Battery, computer and filter of an outdoor farm robot lie under one service opening, and this part covers it.

- The opening's rim is level and measures 361 x 240 over its outer edges. The part rests on it. The rear wall's top lies 0.5 mm lower, and the middle of the front wall has a notch 22 mm wide and 16 mm deep, in which the front magnet's tab stands.
- Three pot magnets, 20 N each, stand with their faces level with the rim: two near the rear corners, one at the middle of the front. They are the only thing that holds it.
- Air leaves through slots in the front wall; their upper edge is 14.5 mm below the rim. They must stay open.
- Behind the opening, the rear deck lies 17 mm below the rim, with a bead of sealant 3 mm high on it.
- Ahead of the opening stands the robot's arm. As it turns, its posts pass 8 mm from the rim.
- Rain and spray must run off outside the rim. It must come off by hand without tools, and survive being dropped on soil.
- Yearly need: 50.

The magnets settle the material: they must pull on the part itself, so it is mild steel. An aluminium lid would need steel plates added at three places. In 2 mm sheet it weighs about 1.6 kg, or 16 N, against 60 N of magnets on bare steel. Through 0.1 mm of powder coat they may lose a third; the 40 N left are still two and a half times its weight. It stays put on rough ground and still comes off by hand.

It is laser cut, bent on four sides, welded at the corners and powder coated. All four edges turn down outside the rim, with 2 mm of room, so the lid finds its own place and water drips off beyond the joint. Over all it measures 369 x 248.

The lips are 12 mm high outside, so they end 10 mm below the rim. That leaves 4.5 mm above the air slots and 4 mm over the sealant. The top ends flush with the rim's corners, and lips that stop 1 mm short of them would leave 4 mm open at each, where rain and spray reach the joint. So the straight part of each lip is cut to run 2 mm past the rim's corner at both ends, and the lips meet edge to edge. The corners, with the small hole that the bends leave above the lips, are welded shut before coating and ground round, to a radius of 4 mm outside and 2 mm inside. That keeps the 2 mm of room round the rim's corners too.

There are no holes, handles or hinges. The joint has no seal: the lips and their shut corners keep off rain, but a jet from below can get in through the 0.5 mm slit over the rear wall, and through the front wall's notch, which reaches 6 mm below the lip. Fingers lift the lid by its side lips, with the robot switched off, for the arm's posts pass 4 mm ahead of the front lip.

CAD program (CadQuery, mm):

```python
"""Lid, drawn in its place on the robot: z = 0 is the ground and the rim lies at z = 355.
The front is toward -x, with the rim's front edge at x = 101."""

import cadquery as cq

PLATE, SHEET = 3, 2
BEND_RADIUS = 2
HALF = 120  # half the width over the walls
STEP_X = 104
LID_END = 462
LID_Z = 357
WALL_TOP = LID_Z - SHEET
LID_LIP = 12

front = STEP_X - PLATE


def block(top, radius):
    """A block from the lip's lower edge up to top, reaching radius beyond the rim and rounded by it."""
    bottom = LID_Z - LID_LIP
    return (
        cq.Workplane("XY", origin=((front + LID_END) / 2, 0, bottom))
        .rect(LID_END - front + 2 * radius, 2 * (HALF + radius))
        .extrude(top - bottom)
        .edges("|Z or >Z")
        .fillet(radius)
    )


# the corners are drawn welded and ground round
result = block(LID_Z, BEND_RADIUS + SHEET).cut(block(WALL_TOP, BEND_RADIUS))
```
